A GPS receiver and compass ride in a small round case on top of a quadcopter's mast. This is the case's lower half.

Datum: the centre of its underside.
- Below: a 20 x 12 mm adhesive tape on a flat dish 32 mm across.
- Cover: meets the tray 6.5 mm up, at a radius of 26 mm. Inside, its wall starts at a radius of 24.6 mm.
- Board: 44 mm across, underside at 4.9 mm, top at 6.5 mm.
- Three bosses of the cover, 4.4 mm thick, come through the board on an 18.3 mm radius, 120° apart with one directly opposite the cable, down to 3.9 mm. Tapping screws 2.2 x 9.5 mm enter from below, heads 1.83 mm high. Their holes end at 12.35 mm.
- A 3.6 mm cable leaves sideways at the seam and must not pull on the board.
- Full sun; must not disturb radio or compass.
- 5,000 a year, no more than one slide.

Sun and radio together point to a plastic that weathers well, so the tray is moulded in ASA with a 1.4 mm wall. The floor is flat to a radius of 17 mm for the tape, then curves up to the seam.

Three hollow posts carry the board. Inside each, the screw's seat lies 2.3 mm up, so a head 1.83 mm high stays about 0.5 mm inside the underside. The screw's tip then reaches 11.8 mm, short of the end of its hole.

A lip rises 1 mm above the seam just inside the rim and centres the cover with 0.2 mm of play. A rounded root joins it to the wall.

The cable lies in a half-round groove at the seam. The groove is 0.3 mm smaller than the jacket in diameter, so closing the case grips the cable. The lip is cut away there. Everything draws straight from the seam, without a slide.

The model, in CadQuery:

```python
"""GPS tray."""

import cadquery as cq

PLATE = 1.6
SCREW_CLEAR = 2.4
HEAD_CLEAR = 4.6
BOARD_HOLE = 4.8
SEAT_T = 1.2
GPS_R = 26
GPS_SEAM = 6.5
GPS_WALL = 1.4
GPS_FLOOR_R = 17
GPS_BOARD_D, GPS_BOARD_Z = 44, GPS_SEAM - PLATE
GPS_SCREW_R, GPS_SCREWS, GPS_SCREW_Z = 18.3, 3, 2.3
GPS_CABLE = 3.6
GPS_PINCH = 0.3  # the two shells grip its jacket


def revolved(*profile):
    return cq.Workplane("XZ").polyline(profile).close().revolve(360, (0, 0, 0), (0, 1, 0))


def screw_post(z_floor, z_seat, z_top):
    """A hollow post that takes a tapping screw's head; returns the post and its hole."""
    post = revolved((0, z_floor), (HEAD_CLEAR / 2 + 1.4, z_floor), (HEAD_CLEAR / 2 + 1.15, z_top), (0, z_top))
    hole = revolved((0, -1), (HEAD_CLEAR / 2 + 0.16, -1), (HEAD_CLEAR / 2, z_seat), (SCREW_CLEAR / 2, z_seat), (SCREW_CLEAR / 2, z_seat + SEAT_T),
                    (BOARD_HOLE / 2, z_seat + SEAT_T), (BOARD_HOLE / 2 + 0.1, z_top), (0, z_top))
    return post, hole


def gps_dome(flat, wall=0):
    """Half the puck from the seam down: flat to a radius, then an elliptic edge."""
    return (
        cq.Workplane("XZ")
        .moveTo(0, wall)
        .lineTo(flat, wall)
        .ellipseArc(GPS_R - wall - flat, GPS_SEAM - wall, 270, 360)
        .lineTo(0, GPS_SEAM)
        .close()
        .revolve(360, (0, 0, 0), (0, 1, 0))
    )


def gps_cable_way():
    return (
        cq.Workplane("YZ", origin=(-GPS_R - 1, 0, GPS_SEAM))
        .circle((GPS_CABLE - GPS_PINCH) / 2)
        .extrude(GPS_R + 1 - GPS_BOARD_D / 2)
    )


def make_gps_tray():
    post, hole = screw_post(GPS_WALL - 0.2, GPS_SCREW_Z, GPS_BOARD_Z)
    outside, inside, way = gps_dome(GPS_FLOOR_R), gps_dome(GPS_FLOOR_R, GPS_WALL), gps_cable_way()
    rim = GPS_R - GPS_WALL
    lip = revolved((rim - 1.4, GPS_SEAM - 3.4), (rim + 0.3, GPS_SEAM - 2), (rim + 0.3, GPS_SEAM), (rim - 0.2, GPS_SEAM), (rim - 0.35, GPS_SEAM + 1), (rim - 1.3, GPS_SEAM + 1))
    tray = (
        outside.cut(inside)
        .union(lip)
        .edges()
        .filter(lambda e: e.IsClosed() and GPS_WALL + 0.1 < e.Center().z < GPS_SEAM - 0.1)
        .fillet(GPS_WALL / 2)  # the lip's root
    )
    screws = cq.Workplane("XY").polarArray(GPS_SCREW_R, 0, 360, GPS_SCREWS)
    notch = cq.Workplane("XY", origin=(-GPS_R, 0, GPS_SEAM)).box(
        2 * (GPS_R - GPS_BOARD_D / 2), GPS_CABLE + 0.4, 2, centered=(True, True, False)
    )
    return (
        tray.union(screws.eachpoint(post.val()))
        .cut(screws.eachpoint(hole.val()))
        .cut(way)
        .cut(notch)
    )


result = make_gps_tray()
```
